Background: a heavy robot arm is bolted to a round steel top plate, which has to be carried well above a steel floor ring. This part forms half of the upright wall between the two, and an identical half closes the round.

Requirements
- The floor ring's upper face and the top plate's underside are 878 mm apart and parallel.
- The top plate is 1400 mm in diameter. The wall's outside is flush with its rim.
- The floor ring reaches inward to a radius of 660 mm.
- Inside, two upright steel brackets per half, 400 mm high, join the wall right under the top plate, at 45° and 135° from one end. Each carries a robot foot loaded with up to 60 kN, centred 300 mm in from the wall.
- The arm tips the pedestal with up to 45 kN m, and a crash at its end stop twists it with 40 kN m.
- Indoor press shop, with oil and water.
- Make 300 a year.

Everything round this wall is steel and stays joined for good, so it is S235 plate, welded along all its edges. A full round would need a strip 4350 mm long. Half a round unrolls to about 2176 × 878 mm, which fits a 3 m plate and weighs about 225 kg. It is a plain rectangle, cut by laser and rolled to an outside radius of 700 mm, with no openings to weaken it or upset the rolling.

The wall is 15 mm thick. As a closed tube its section modulus is π × 692.5² × 15 = 22.6 million mm³, so 45 kN m gives 2 MPa, and the crash twist about 1 MPa. For the tube as a whole, strength does not set the thickness. It is chosen for stiffness, and for solid metal behind the brackets' welds. The brackets load the wall much harder: 60 kN at 300 mm is 18 kN m, and a bracket that took all of it would press the wall outward, mostly near its lower end, with about 18 / 0.27 = 67 kN. Over the lower 200 mm of the bracket that is 335 N/mm. A strip of wall held about 150 mm to either side would bend with 335 × 300 / 8 = 12 600 N mm per mm, which gives 6 × 12 600 / 15² = 335 MPa. This is a rough estimate, but it lies well above the 235 MPa at which S235 yields, so the wall cannot take all of this moment. The top plate must take a large share, which is not worked out here. So this joint decides whether 15 mm is enough, and wall, bracket and top plate must be calculated together before the wall is made. The inner face lies at 685 mm, which leaves 25 mm of the floor ring inside it for a weld.

The part in build123d (millimetres):

```python
"""Pedestal shell. Z = 0 is the underside of the floor ring, 30 mm below the wall's lower edge."""

import math
from build123d import *

PEDESTAL_H = 950
PEDESTAL_D = 1400
SHELL_T = 15
TOP_T = 40
FLOOR_T = 30
FOOT_SHIM = 2


def outline(points):
    """A face in XY through corners (x, y) or (x, y, corner radius)."""
    spots, edges, ends = [Vector(*p[:2]) for p in points], [], []
    for k, p in enumerate(points):
        here = spots[k]
        back, ahead = (spots[k - 1] - here).normalized(), (spots[(k + 1) % len(spots)] - here).normalized()
        if len(p) < 3 or not p[2]:
            ends.append((here, None, here))
            continue
        half = math.acos(back.dot(ahead)) / 2
        leg = p[2] / math.tan(half)
        ends.append((here + back * leg, here + (back + ahead).normalized() * (p[2] / math.sin(half) - p[2]), here + ahead * leg))
    for (start, middle, end), following in zip(ends, ends[1:] + ends[:1]):
        if middle is not None:
            edges.append(Edge.make_three_point_arc(start, middle, end))
        if (following[0] - end).length > 1e-6:
            edges.append(Edge.make_line(end, following[0]))
    return Face(Wire(edges))


def box(x0, x1, y0, y1, r=0.0):
    return [(x0, y0, r), (x1, y0, r), (x1, y1, r), (x0, y1, r)]


with BuildPart() as shell:
    revolve(Plane.XZ * outline(box(PEDESTAL_D / 2 - SHELL_T, PEDESTAL_D / 2, FLOOR_T, PEDESTAL_H - FOOT_SHIM - TOP_T)), Axis.Z, 180)

result = shell.part
```
